- Job: sit in the gap between two magnet poles inside a motor tube, push them apart with roughly 30 N each, and fix their angle to the tube.
- Datum: the middle of the magnets' length, z = 0, positive towards the open end from which the part is pushed in; angles from the gap's centre line.
- Magnets: z = −45 to 45, radius 18 to 23.45 mm, side faces at 27° to each side.
- Tube: bore radius 23.5 mm. A ring of bore radius 22.5 mm lies from z = −45 to −48, with a keyway 6 mm wide out to radius 23.3 mm on the centre line. Behind the ring the radius is 24.75 mm.
- A bolt runs through the gap at radius 20 mm: shank 3.55 mm, thread 4 mm.
- The rotor turns at radius 17.5 mm.
- Once pushed in, it must stay put without further work. 40,000 a year.

A channel of 0.3 mm spring strip does all the jobs and leaves its middle open for the bolt. The legs stand 0.3 mm too far open at their toes, so pushing the clip in loads them against the magnets. The toes end at radius 18.5 mm, 1 mm from the rotor.

The back is flat for 10 mm over the bolt, then slopes 15° to each side to follow the bore. The channel runs from z = −38 to 43, with its rear corners cut away as a lead-in.

Two ears, 3 mm wide, fold over the magnets' front ends and stop the push. At the other end a 5.8 mm tongue lies in the 6 mm keyway, which sets the angle. Its 7.6 mm head springs over the ring and catches 0.4 mm behind it, so no tool is needed there. The head's nose bends inward to ride over the ring, and a 3.6 mm fork in it clears the bolt.

Stainless 301 strip is blanked, then formed on a multi-slide.

The part in CadQuery (millimetres):

```python
"""Magnet spring. A channel of spring strip, pushed in between the poles, which it spreads. Its ears land on the magnets and its tongue snaps into the tube's keyway; the tie bolt runs inside it."""

from math import cos, radians, sin, tan
import cadquery as cq

STOP_L = 3
KEYWAY_W = 6
MAGNET_L = 45
POLE_ARC = 126
FLANK = 90 - POLE_ARC / 2
CLIP_T, CLIP_R, CLIP_BACK, CLIP_TIP = 0.3, 1.2, 22.65, 18.5
CLIP_FLAT, CLIP_SLOPE = 10, 15  # the back is flat over the tie bolt, and slopes to both sides with the tube's bore
CLIP_FRONT, CLIP_REAR, CLIP_LEAD_IN = MAGNET_L - 2, 7 - MAGNET_L, 3  # from the middle of the field
CLIP_PRESS, CLIP_LEAN = 0.3, FLANK - 5  # each leg stands open by this much, and presses with about 30 N
EAR_W, EAR_L, EAR_R, EAR_ANGLE = 3, 2.5, 1.8, 120
EAR_Z = MAGNET_L - 0.3  # the ears hook over the magnets' front ends
TONGUE_W, TONGUE_NECK, TONGUE_L, TONGUE_ANGLE = KEYWAY_W - 0.2, 1, 10.2, 2.5  # lies in the tube's keyway
BARB_W, BARB_Z, NOSE_L, NOSE_ANGLE = KEYWAY_W + 1.6, -MAGNET_L - STOP_L - 0.4, 1.5, 42  # its wider head snaps in behind the ring
FORK_W, FORK_Z = 3.6, BARB_Z - 0.6  # the head's nose is forked round the tie bolt


def polar(radius, angle):
    return radius * cos(radians(angle)), radius * sin(radians(angle))


def lean(height, angle):
    return height * tan(radians(angle))


def bent_strip(plane, start, neck, bends, width):
    """A tab of the magnet spring: it runs up the plane from start, then bends toward the plane's x; bends are (angle, straight length)."""
    path = cq.Workplane(plane).moveTo(0, start).line(0, neck)
    heading = 90
    for angle, length in bends:
        chord = 2 * (EAR_R + CLIP_T / 2) * sin(radians(abs(angle) / 2))
        path = path.tangentArcPoint(polar(chord, heading - angle / 2))
        heading -= angle
        path = path.line(*polar(length, heading))
    section = cq.Plane(plane.toWorldCoords((0, start)), plane.xDir, plane.yDir)
    return cq.Workplane(section).rect(CLIP_T, width).sweep(path)


def clip_side(inset=0.0):
    """The corners of one side of the magnet spring, inset from its outside: the end of the flat back, the knee and the toe."""
    along, across = cq.Vector(*polar(1, 90 - CLIP_LEAN)), cq.Vector(*polar(1, -CLIP_LEAN))
    toe = cq.Vector(*polar(CLIP_TIP, 90 - FLANK)) + cq.Vector(*polar(CLIP_PRESS, -FLANK)) - across * inset
    hip = cq.Vector(CLIP_FLAT / 2 - lean(inset, CLIP_SLOPE / 2), CLIP_BACK - inset)
    normal = cq.Vector(*polar(1, 90 - CLIP_SLOPE))
    return hip, toe + along * ((hip - toe).dot(normal) / along.dot(normal)), toe


t = CLIP_T
along, across = cq.Vector(*polar(1, 90 - CLIP_LEAN)), cq.Vector(*polar(1, -CLIP_LEAN))
(*inner, tip), (*outer, toe) = clip_side(t), clip_side()
root = toe + along * (EAR_W / 2) - across * (t / 2)
ear = bent_strip(cq.Plane(root, across, along * -1), CLIP_FRONT, EAR_Z - CLIP_FRONT, [(EAR_ANGLE, EAR_L)], EAR_W)
tongue = bent_strip(cq.Plane((0, CLIP_BACK - t / 2, 0), (0, 1, 0), (-1, 0, 0)), -CLIP_REAR, TONGUE_NECK,
                    [(TONGUE_ANGLE, TONGUE_L), (-NOSE_ANGLE, NOSE_L)], BARB_W)

# one half of the channel, with its bends rounded
half = (
    cq.Workplane("XY", origin=(0, 0, CLIP_REAR))
    .polyline([(0, CLIP_BACK - t), *inner, tip, toe, *reversed(outer), (0, CLIP_BACK)])
    .close()
    .extrude(CLIP_FRONT - CLIP_REAR)
)
for corners, radius in ((inner, CLIP_R), (outer, CLIP_R + t)):
    for p in corners:
        middle = (p.x, p.y, (CLIP_FRONT + CLIP_REAR) / 2)
        half = half.edges("|Z").edges(cq.selectors.NearestToPointSelector(middle)).fillet(radius)

leg = cq.Plane(toe + cq.Vector(0, 0, CLIP_REAR), along, across)
lead_in = (
    cq.Workplane(leg)
    .polyline([(0, 0), (CLIP_LEAD_IN, 0), (0, 2 * CLIP_LEAD_IN)])
    .close()
    .extrude(2 * t, both=True)
)
clip = half.cut(lead_in).union(ear).mirror("YZ", union=True).union(tongue)

waist = (  # the tongue's waist
    cq.Workplane("XY", origin=(0, CLIP_BACK, CLIP_REAR))
    .pushPoints([(side * (TONGUE_W + BARB_W) / 2, 0) for side in (1, -1)])
    .rect(BARB_W, BARB_W)
    .extrude(BARB_Z - CLIP_REAR)
)
fork = cq.Workplane("XY", origin=(0, CLIP_BACK, FORK_Z)).rect(FORK_W, BARB_W).extrude(-TONGUE_L)

result = clip.cut(waist).cut(fork)
```
